It is the removable front frame of a tilting laser head and holds the window. Distances count forward from the shell's rim; the tilt axis is 38 mm behind it.

- The rim is an oval, 132 x 86 mm, with foam that leaves a 1 mm gap.
- Four spigots, 5.9 mm across and 4.5 high with M3 threads, at (±39.5, ±28).
- The shell has a notch underneath, 25.2 mm wide at the rim, narrowing to 11.2, and 9.6 mm deep from the rim, to be filled. Its floor is flat, 39.9 mm below the oval's middle.
- Inside: an oval plate, 117 x 74 mm, up to 20 mm, notched to a radius of 5.4 mm round the line of each spigot; a 55 mm ring in the middle up to 26.5 mm.
- Window: 2 mm acrylic, cut to suit, with an opening of at least 95 x 60 mm. It grows in the sun.
- Stay within 100 mm of the tilt axis, to clear a roof.
- Hosed and knocked; 200 a year.

I make it a sand casting in A356, milled at the joint, holes and window seat, then powder coated with the four spigot sockets plugged and the window seat masked, as 0.1 mm of powder on their walls would take up all the sockets' play and a third of the sealant's room round the window. Without its tongue it is 32 mm deep, with a wall of about 3.2 mm, and narrows toward the face. Its furthest edge is 81 mm from the tilt axis.

The window goes in from behind, at 28 mm, which leaves 1.5 mm over the ring inside. A 3 mm lip in front shields its edge. The milled rebate gives it a 1.6 mm land and 0.3 mm of elastic sealant all round, so that it can grow.

The opening is an oval of 109 x 69 mm, with a lobe at each screw. Behind each lobe a column carries the screw, whose head sits in a recess 6 mm deep, and ends in a 6.1 mm socket over the spigot. The spigots would also fit upside down; the tongue that fills the notch, with 0.6 mm of play, prevents that.

The part in CadQuery (millimetres):

```python
"""Head bezel. The origin lies on the tilt axis, 38 mm behind the shell's rim; z points forward and y up."""

import math
import cadquery as cq

SIDES = (-1, 1)
CLEAR = {3: 3.4, 4: 4.5, 6: 6.6}  # clearance holes, by thread
LEAD_IN = 0.5
GASKET_GAP = 1
HEAD_HALF = 36
HEAD_SEAM = 38
FACE_Z = 71
SHELL_OVALS = [(HEAD_SEAM, 66, 43), (20, 64, 47.5), (0, 60.5, 50.5), (-20, 54.5, 48.5), (-36, 45, 41.5), (-48, 32, 30), (-55, 18, 17), (-57.5, 6, 5.5)]  # z, half width, half height
BEZEL_OVALS = [(HEAD_SEAM + GASKET_GAP, 66, 43), (50, 64.6, 42.3), (60, 62.4, 41.3), (FACE_Z, 59.2, 40)]
FACE_OVAL, RIM_T, LOBE_D, LOBE_BLEND, HEAD_WALL = (54.5, 34.5), 3, 14, 2.5, 3.5
HEAD_SCREWS, HEAD_SCREW_SEAT, HEAD_SCREW_SINK = [(a * 39.5, b * 28) for a in SIDES for b in SIDES], 65, 6.2
SPIGOT, COLUMN_R = (6, 4.5), (4.7, 4.4)  # the screws' columns, at the gasket and at the face
TONGUE_W = 24
TONGUE_TIP = 10
TONGUE_Z = 29
TONGUE_Y = -40.5
TONGUE_PAD = -37.5
WINDOW_T, WINDOW_LAND, BOND = 2, 1.6, 0.3  # BOND: the sealant's thickness round the window
WINDOW_Z = FACE_Z - RIM_T - WINDOW_T


def head_loft(ovals, wall=0):
    wires = [cq.Workplane("XY", origin=(0, 0, z)).ellipse(a - wall, b - wall).val() for z, a, b in ovals]
    return cq.Workplane(obj=cq.Solid.makeLoft(wires))


def tongue():
    """The bezel's tongue under the head, which clocks it on the shell."""
    half = [(TONGUE_TIP / 2, TONGUE_Z), (TONGUE_W / 2, HEAD_SEAM - 0.5), (TONGUE_W / 2, HEAD_SEAM + GASKET_GAP)]
    return (
        cq.Workplane("XZ", origin=(0, TONGUE_Y, 0))
        .polyline(half + [(-x, z) for x, z in half[::-1]])
        .close()
        .extrude(12)
        .edges("|Y")
        .edges("<Z")
        .fillet(4)
    )


def face_opening(grow=0):
    """The oval with its four lobes; grown, it gives the window and the window's rebate."""
    a, b = FACE_OVAL[0] + grow, FACE_OVAL[1] + grow
    lobe_r, blend_r = LOBE_D / 2 - grow, LOBE_BLEND + grow
    lobe = cq.Vector(*HEAD_SCREWS[-1])

    def oval_point(t):
        return cq.Vector(a * math.cos(t), b * math.sin(t))

    def blend_centre(t):
        return oval_point(t) - cq.Vector(b * math.cos(t), a * math.sin(t)).normalized() * blend_r

    # where each blend touches the oval and the lobe, in the first quadrant
    angles, touches, arcs = [], [], []
    for far in (0, math.pi / 2):
        near = math.atan2(lobe.y / b, lobe.x / a)
        for _ in range(60):
            t = (near + far) / 2
            if (blend_centre(t) - lobe).Length < lobe_r + blend_r:
                near = t
            else:
                far = t
        start, centre = oval_point(t), blend_centre(t)
        touch = lobe + (centre - lobe).normalized() * lobe_r
        middle = centre + (start + touch - centre * 2).normalized() * blend_r
        angles.append(math.degrees(t))
        touches.append(touch)
        arcs.append((start, middle, touch))
    middle = lobe + (touches[0] + touches[1] - lobe * 2).normalized() * lobe_r
    arcs.append((touches[0], middle, touches[1]))

    low, high = angles
    spans = [(0, low), (high, 180 - high), (180 - low, 180 + low), (180 + high, 360 - high), (360 - low, 360)]
    edges = [cq.Edge.makeEllipse(a, b, angle1=start, angle2=end) for start, end in spans]
    for i in SIDES:
        for j in SIDES:
            edges += [cq.Edge.makeThreePointArc(*[cq.Vector(i * p.x, j * p.y) for p in arc]) for arc in arcs]
    return cq.Sketch().face(cq.Wire.assembleEdges(edges))


def bezel_room():
    room = head_loft([(HEAD_SEAM - 2, *BEZEL_OVALS[0][1:]), *BEZEL_OVALS[1:]], HEAD_WALL - 0.3)
    room = room.intersect(cq.Workplane("XY").box(200, 200, WINDOW_Z, centered=(True, True, False)))
    for x, y in HEAD_SCREWS:
        room = room.cut(cq.Workplane(obj=cq.Solid.makeCone(*COLUMN_R, FACE_Z - HEAD_SEAM + 3, pnt=cq.Vector(x, y, HEAD_SEAM - 3))))
    pad = (  # the pad over the tongue
        cq.Workplane("YZ")
        .polyline([(TONGUE_PAD, HEAD_SEAM - 3), (TONGUE_PAD, HEAD_SEAM + 5), (TONGUE_Y - 2, HEAD_SEAM + 12), (TONGUE_Y - 2, HEAD_SEAM - 3)])
        .close()
        .extrude(HEAD_HALF, both=True)
    )
    opening = cq.Workplane("XY", origin=(0, 0, WINDOW_Z)).placeSketch(face_opening()).extrude(FACE_Z - WINDOW_Z + 1)
    return room.cut(pad).union(opening)


def bezel_body():
    body = head_loft(BEZEL_OVALS).faces(">Z").edges().fillet(1.2)
    key = head_loft([(HEAD_SEAM + GASKET_GAP, *BEZEL_OVALS[0][1:]), *SHELL_OVALS[1:3]]).intersect(tongue())
    return body.union(key)


# the window's rebate is milled
rebate = cq.Workplane("XY", origin=(0, 0, WINDOW_Z)).placeSketch(face_opening(WINDOW_LAND + BOND)).extrude(WINDOW_T)

bezel = bezel_body().cut(bezel_room()).cut(rebate)
bezel = (
    bezel.copyWorkplane(cq.Workplane("XY", origin=(0, 0, FACE_Z)))
    .pushPoints(HEAD_SCREWS)
    .cboreHole(CLEAR[3], HEAD_SCREW_SINK, FACE_Z - HEAD_SCREW_SEAT, FACE_Z - HEAD_SEAM)
)
gasket_face = cq.Plane(origin=(0, 0, HEAD_SEAM + GASKET_GAP), xDir=(1, 0, 0), normal=(0, 0, -1))
bezel = (
    bezel.copyWorkplane(cq.Workplane(gasket_face))
    .pushPoints(HEAD_SCREWS)
    .cskHole(SPIGOT[0] + 0.1, SPIGOT[0] + 0.1 + 2 * LEAD_IN, 90, SPIGOT[1] - GASKET_GAP)
)

result = bezel
```
